The knuckle joins a wheel drive to the steering column above it and turns with the steering. Four are needed.

Origin: wheel axis, on the drive housing's inboard face.

- Housing: 170 mm flange; eight M6 threads on a 126 circle, the first at 22.5 degrees; 6 mm pins at top and bottom of that circle.
- Column foot: 120 above the wheel axis, steering axis 48 inboard. On an 82 circle round it, M8 threads at ±76, ±100 and ±124 degrees from outboard, and 6 mm pins at ±35.
- A 110 mm motor adapter goes in from inboard along the wheel axis; a 48 mm motor follows and stays.
- An M5 clip for the motor cable, on either side: 80 up, 48 inboard.

Worst loads: 1,100 N up at the tyre, 288 outboard of the steering axis, and 300 N m about that axis. Open to sand and knocks.

The screws of both joints go in from inside, and the motor passes through, so the knuckle is a shell open to the inboard side. The front and top plates are 10 mm thick for their joints; the side walls are 5.

Just under the top, the shell is 170 wide and 81 deep. The wheel's moment of about 300 N m stresses it below 20 MPa. The 300 N m about the steering axis twists the open section to about 48 MPa of shear, so 6061-T6 serves. Lower down the walls have less to carry. They slope back at 18 degrees, to 23 mm deep at the bottom, which saves weight and opens the room round the motor.

Each pair of pins gets one round hole and one slot pointing at it, so the pitch need not be exact. The front hole is 110.5 mm and leaves centring to the pins.

For four pieces, milling from a squared billet beats a casting pattern. The hollow's upper corners have a 10.5 mm radius for a 20 mm cutter.

CAD program (CadQuery, mm):

```python
"""Knuckle. The wheel's axis is z, with the outboard face at z = 0 and y up."""

from math import cos, radians, sin, tan
import cadquery as cq

TYRE_D = 540
AXLE_Z = TYRE_D / 2
FIT = 0.04
CORNER_DOWEL = 6
DOWEL_FLOAT = 1  # the second dowel of a pair enters a slot that is so much longer than wide
WAVE_OD = 110  # size 32
KNUCKLE_CLIP_Z = 350
KNUCKLE_TOP = 390
DRUM_PCD, DRUM_BOLTS, DRUM_DOWEL = 82, (76, 100, 124), 35  # angles from outboard
KNUCKLE_R, KNUCKLE_IN, KNUCKLE_OUT, KNUCKLE_WALL, KNUCKLE_PLATE, KNUCKLE_KNEE, KNUCKLE_SLANT = 85, -33, 48, 5, 10, 363, 18
KNUCKLE_PCD = 126
CLEAR = {3: 3.4, 4: 4.5, 5: 5.5, 6: 6.6, 8: 9, 10: 11, 12: 13.5}


def polar(radius, angle):
    return radius * cos(radians(angle)), radius * sin(radians(angle))


def ring_of(pcd, count, start=0):
    return [polar(pcd / 2, start + 360 * k / count) for k in range(count)]


def arch(z, radius, high, depth):
    """A block with a round lower end about the axle and a square top, going down from z."""
    return (
        cq.Workplane("XY", origin=(0, 0, z))
        .moveTo(-radius, 0)
        .threePointArc((0, -radius), (radius, 0))
        .lineTo(radius, high)
        .lineTo(-radius, high)
        .close()
        .extrude(-depth)
    )


DRUM_SCREWS = [polar(DRUM_PCD / 2, s * a) for s in (-1, 1) for a in DRUM_BOLTS]
DRUM_PINS = [polar(DRUM_PCD / 2, s * DRUM_DOWEL) for s in (-1, 1)]
KNUCKLE_SCREWS, KNUCKLE_PINS = ring_of(KNUCKLE_PCD, 8, 22.5), ring_of(KNUCKLE_PCD, 2, 90)
KNUCKLE_HIGH, KNUCKLE_DEPTH = KNUCKLE_TOP - AXLE_Z, KNUCKLE_OUT - KNUCKLE_IN
DRUM_FACE = cq.Plane(origin=(0, KNUCKLE_HIGH, -KNUCKLE_OUT), xDir=(0, 0, 1), normal=(0, 1, 0))

knee, inner = KNUCKLE_KNEE - AXLE_Z, KNUCKLE_R - KNUCKLE_WALL
slot_w = CORNER_DOWEL + FIT
slot_l = slot_w + DOWEL_FLOAT

hollow = (
    arch(-KNUCKLE_PLATE, inner, KNUCKLE_HIGH - KNUCKLE_PLATE, KNUCKLE_DEPTH)
    .edges("|Z and >Y")
    .fillet(10.5)
)

# the slanted inboard side, below the knee
low = -2 * KNUCKLE_R
slant = (
    cq.Workplane("YZ")
    .polyline([
        (knee, -KNUCKLE_DEPTH),
        (low, -KNUCKLE_DEPTH + (knee - low) * tan(radians(KNUCKLE_SLANT))),
        (low, -KNUCKLE_DEPTH),
    ])
    .close()
    .extrude(2 * KNUCKLE_R, both=True)
)

knuckle = arch(0, KNUCKLE_R, KNUCKLE_HIGH, KNUCKLE_DEPTH).cut(hollow).cut(slant)

knuckle = (
    knuckle.copyWorkplane(cq.Workplane("XY"))
    .circle(WAVE_OD / 2 + 0.25)
    .cutBlind(-KNUCKLE_PLATE)
    .pushPoints(KNUCKLE_SCREWS)
    .circle(CLEAR[6] / 2)
    .cutBlind(-KNUCKLE_PLATE)
    .pushPoints(KNUCKLE_PINS[:1])
    .circle(CORNER_DOWEL / 2)
    .cutBlind(-KNUCKLE_PLATE)
    .pushPoints(KNUCKLE_PINS[1:])
    .slot2D(slot_l, slot_w, 90)
    .cutBlind(-KNUCKLE_PLATE)
)

knuckle = (
    knuckle.copyWorkplane(cq.Workplane(DRUM_FACE))
    .pushPoints(DRUM_SCREWS)
    .circle(CLEAR[8] / 2)
    .cutBlind(-KNUCKLE_PLATE)
    .pushPoints(DRUM_PINS[:1])
    .circle(CORNER_DOWEL / 2)
    .cutBlind(-KNUCKLE_PLATE)
    .pushPoints(DRUM_PINS[1:])
    .slot2D(slot_l, slot_w, 90)
    .cutBlind(-KNUCKLE_PLATE)
)

# for the cable clip of either hand
knuckle = (
    knuckle.copyWorkplane(cq.Workplane("YZ", origin=(KNUCKLE_R, KNUCKLE_CLIP_Z - AXLE_Z, -KNUCKLE_OUT)))
    .circle(CLEAR[5] / 2)
    .cutBlind(-2 * KNUCKLE_R)
)

result = knuckle
```
